A motor's angle sensor is a round body that is turned by hand until its zero is right, and then must stay put for years. Three of these parts hold it. Sizes are in mm from the sensor's axis.

- Sensor flange: 36.8 across. Its rear face stands 0.25 proud of the mounts.
- Beyond the flange, the sensor's body is 33 across; don't touch it.
- Mounts: three posts 7 across with M3 threads, on a radius of 30, 120° apart. Screw heads are 5.5 across.
- Free radius outward: 40.
- Each must press with at least 50 N when tight, and let the sensor turn when its screw is slack.
- Vibration, up to 100 °C, leads passing close by.
- 12,000 a year.

A stiff clamp would press hard or not at all, depending on a few hundredths of height. A leaf spring turns the 0.25 mm step into a known force. Hard 301 strip suits it; at 12,000 a year a compound die pierces and blanks it flat, and tumbling takes off the edges that could cut a lead.

The leaf is 0.8 thick and 8 wide. From the screw head's edge to the flange's rim it is free for 30 − 18.4 − 2.75 = 8.85. Bent by 0.25 over that length it presses with about 70 N, at some 740 MPa, which hard spring strip bears.

It reaches 13 inward from the screw. The tip thus laps the flange by 1.4 and stops 0.5 short of the sensor's body. The hole is 3.4 for the M3 screw, and the corners have R1.5. The piece is the same on both faces, so it can't be fitted upside down.

The part in CadQuery (millimetres):

```python
"""Resolver clamp. A leaf spring, drawn flat, as it is before its screw is tightened.

The origin is the middle of the screw hole, on the face toward the post; the sensor's axis is at x = -30.
"""

import cadquery as cq

CLEARANCE = {3: 3.4, 4: 4.5, 5: 5.5}
CLAMP_T, CLAMP_W, CLAMP_REACH, CLAMP_CORNER = 0.8, 8, 13, 1.5

clamp = (
    cq.Workplane("XY", origin=(-CLAMP_REACH, 0, 0))
    .box(CLAMP_REACH + CLAMP_W / 2, CLAMP_W, CLAMP_T, centered=(False, True, False))
    .edges("|Z")
    .fillet(CLAMP_CORNER)
    .cut(cq.Workplane("XY").circle(CLEARANCE[3] / 2).extrude(CLAMP_T))
)

result = clamp
```
